A robot vacuum needs hubs for its two drive wheels, 120,000 a year. Measure z along the axle from the gear case's face; the hub lies on the negative side.

A soft tyre, 70 mm across, is moulded onto the hub afterwards; its seat is 62 across and runs from z -19 to -1. The steel axle is 5 mm in diameter. Its head, 8 across and 1.6 thick, has its underside at z -17, and a knurl runs from 1.5 to 7 mm behind it. The gear case is 34 mm wide at the axle and ends 17 mm beyond it. It has a 12 mm bearing boss that stands out to z -2.8. On the other side the wheel well's wall is at z -20.4.

The wheel carries about 11 N and the axle brings up to 0.5 N m when the robot climbs a door sill. Hair and carpet fibres get everywhere, so leave them little way in toward the bearing.

At 0.5 N m the knurl has to pass 200 N at the axle's surface. Over 5.5 mm of length that is 200 / (π × 5 × 5.5) = 2.3 MPa of shear, which ABS takes easily. ABS is also stiff enough as the base for a soft tyre.

I mould the hub as a cup, with a 2 mm web on the side away from the gear case and a rim 1.8 mm thick or slightly more. Six ribs, 1.4 thick and 9 high, carry torque from boss to rim without a thick section that would sink. The bore grips over 7 mm at 4.94 mm diameter and then opens, so the axle presses in only at its knurled end.

The head sinks into a 2 mm recess and stays 0.4 below the face. The cup's edge runs 1 mm from the case, and the boss ends 0.2 from the bearing boss. But the case is 34 wide and the cup's mouth 58.4, so hair can get into the cup beside the case without passing the first gap. Only the 0.2 gap then guards the bearing. It stops thick fibres, but a fine hair, under 0.1 thick, can still creep through, so hair that winds up in the cup has to be picked out. Everything draws in one straight pull.

The part in CadQuery (millimetres):

```python
"""Wheel hub."""

import math
import cadquery as cq

DRAFT = 0.6
WHEEL_W = 18
RIM_D = 62
AXLE_D = 5


def lean(height):
    return abs(height) * math.tan(math.radians(DRAFT))


HUB_Z = (-1 - WHEEL_W, -1)
RIM = [(RIM_D / 2 - lean(WHEEL_W), HUB_Z[0]), (RIM_D / 2, HUB_Z[1])]

low, high = HUB_Z
hub = (
    cq.Workplane("XZ")
    .polyline([
        (AXLE_D / 2 - 0.03, low + 2), (4.6, low + 2), (4.8, low),
        *RIM,
        (RIM_D / 2 - 1.8, high), (RIM_D / 2 - 2.1, low + 2),
        (6.6, low + 2), (6.4, low + 4), (4.9, low + 4), (4.7, -3),
        (2.9, -3), (2.8, low + 9.5), (AXLE_D / 2 - 0.03, low + 9),
    ])
    .close()
    .revolve(360, (0, 0, 0), (0, 1, 0))
)

spoke_start, spoke_end = 4.2, RIM_D / 2 - 1
spokes = (
    cq.Workplane("XY", origin=(0, 0, low + 2))
    .polarArray((spoke_start + spoke_end) / 2, 0, 360, 6)
    .rect(spoke_end - spoke_start, 1.4)
    .extrude(9, taper=DRAFT)
)

result = hub.union(spokes)
```
